- Closes the service hatch of a small outdoor vehicle's hull and keeps out splashes.
- Datum: the middle stern screw; x across, y forward.
- Below: a flat steel rim, x ±175.5, y -16 to 704, with an opening x ±145.5, y 14 to 674. A foam seal lies on it, held to 2 mm by steel spacers at every screw.
- The hull's side walls end at x ±178 and its bow wall at y 707.
- M5 threads in the rim: x -100, 0 and 100 at y 0.
- M6 threads: x ±158 at y 51, 221, 361 and 501; x ±138 at y 689.
- Above: an instrument frame of 20 mm square tubes along x ±158 and across y 689. The M6 screws clamp it through the lid. Laden, it weighs about 55 kg; allow 1.5 g.
- Wet ground, mud; lifted off by hand for service.
- 20 a year.

The frame's weight goes down through its tubes and the spacers, so the lid only has to press the foam evenly and shed water. A flat sheet does that. I use 3 mm aluminium 5052-H32, laser-cut and powder coated; at 360 x 736 mm it weighs about 2 kg, easy to lift off.

Along the sides and the bow, the frame's tubes stiffen the lid between screws up to 276 mm apart. No tube follows the stern edge, so there the three M5 screws stand 100 mm apart.

The sheet reaches 2 mm past the side walls and 12 mm past the bow wall, so that drips fall clear of the seal. Holes of 6.6 and 5.5 mm let it drop over all thirteen screw places. Corners have a 4 mm radius and the edges are broken, because hands carry it.

The part in FreeCAD (millimetres):

```python
"""Lid. The origin lies in its underside, 251 mm ahead of the middle stern screw, so y here is the brief's y less 251."""

import FreeCAD as App
import Part
from FreeCAD import Vector

CLEAR = {3: 3.4, 4: 4.5, 5: 5.5, 6: 6.6, 8: 9.0, 10: 11.0}
LID_T, LID_X, LID_Y = 3, 180, (-268, 468)
LID_SCREWS = [(x, -251) for x in (-100, 0, 100)]  # the frame's bolts hold the rest of the lid
TUBE = 20
FRAME_X = 168
RAIL_X = FRAME_X - TUBE / 2
BOLTED_SLEEPER_Y = 438
RAIL_BOLTS_Y, SLEEPER_BOLT_X = (-200, -30, 110, 250), 138
FRAME_BOLTS = [(x, y) for x in (-RAIL_X, RAIL_X) for y in RAIL_BOLTS_Y] + [(x, BOLTED_SLEEPER_Y) for x in (-SLEEPER_BOLT_X, SLEEPER_BOLT_X)]


def holes(spots, diameter):
    return [Part.makeCylinder(diameter / 2, LID_T, Vector(x, y, 0)) for x, y in spots]


def span(width, ends):
    """A rectangle that is centred across X and runs between two values of Y."""
    x = width / 2
    corners = [Vector(-x, ends[0], 0), Vector(x, ends[0], 0), Vector(x, ends[1], 0), Vector(-x, ends[1], 0)]
    return Part.Face(Part.makePolygon(corners + corners[:1]))


lid = span(2 * LID_X, LID_Y).extrude(Vector(0, 0, LID_T))
lid = lid.makeFillet(4, [e for e in lid.Edges if e.BoundBox.ZLength > LID_T / 2])
lid = lid.cut(holes(FRAME_BOLTS, CLEAR[6]) + holes(LID_SCREWS, CLEAR[5]))

result = lid
Part.show(result)
```
